An oven door's arm swings on this pin, which spans the two walls of a steel channel.
- From the channel's middle plane, the walls' outer faces lie 11 mm to each side. Each wall is 1.5 mm thick, with a 6 mm hole in the near one and a 5 mm hole in the far one.
- The arm, 3 mm thick with a 6 mm hole, runs in the middle. A loose spacer, 6 mm bore and 7.8 mm long, fills each side.
- The arm must stay free to turn after assembly, and the pin must never come out.
- Worst load: 2.2 kN from the arm, across the pin.
- The arm turns 89°, 20,000 times, greased, at up to 130 °C.
- The walls end in round ears of 6 mm radius about the pin.
- 500,000 pins a year.

With 2.2 kN in the middle and walls 20.5 mm apart between centres, a 5.8 mm pin bends at about 1100 × 9.5 / 19.2 = 550 MPa. Plain heading steel would yield, so the pin is 16MnCr5, cold headed and case hardened. The hard case also suits the turning arm.

The pin is a shoulder rivet. Its 5.8 mm shank is 20.5 mm long and ends against the inside of the far wall. A 4.8 mm tail passes through that wall and is set into a head 7 mm across and 1.2 mm high. The shoulder takes the riveting force, so the walls are not drawn in on the spacers and the arm keeps its 0.4 mm of side play. The tail stays soft so that it can be set. The near head is 7 mm across and 3.3 mm high. Both heads lie within the ears.

CAD program (CadQuery, mm):

```python
"""Pivot."""

import cadquery as cq

T = 1.5
WIDTH = 22
PIVOT_D, PIVOT_TAIL_D = 6, 5
PLAY = 0.2
PIVOT_SHANK = [(PIVOT_D - PLAY, WIDTH - T), (PIVOT_TAIL_D - PLAY, T)]
PIVOT_HEAD, PIVOT_SET_HEAD = (7, 3.3), (7, 1.2)  # diameter, height
HEAD_R = 0.5


def stepped(steps, top):
    """A round piece of (diameter, length) steps, from z = top downward."""
    part = cq.Workplane("XY")
    for d, length in steps:
        part = part.union(cq.Workplane("XY", origin=(0, 0, top - length)).circle(d / 2).extrude(length))
        top -= length
    return part


half = sum(length for _, length in PIVOT_SHANK) / 2
result = (
    stepped([PIVOT_HEAD, *PIVOT_SHANK, PIVOT_SET_HEAD], half + PIVOT_HEAD[1])
    .faces("<Z or >Z")
    .edges()
    .fillet(HEAD_R)
)
```
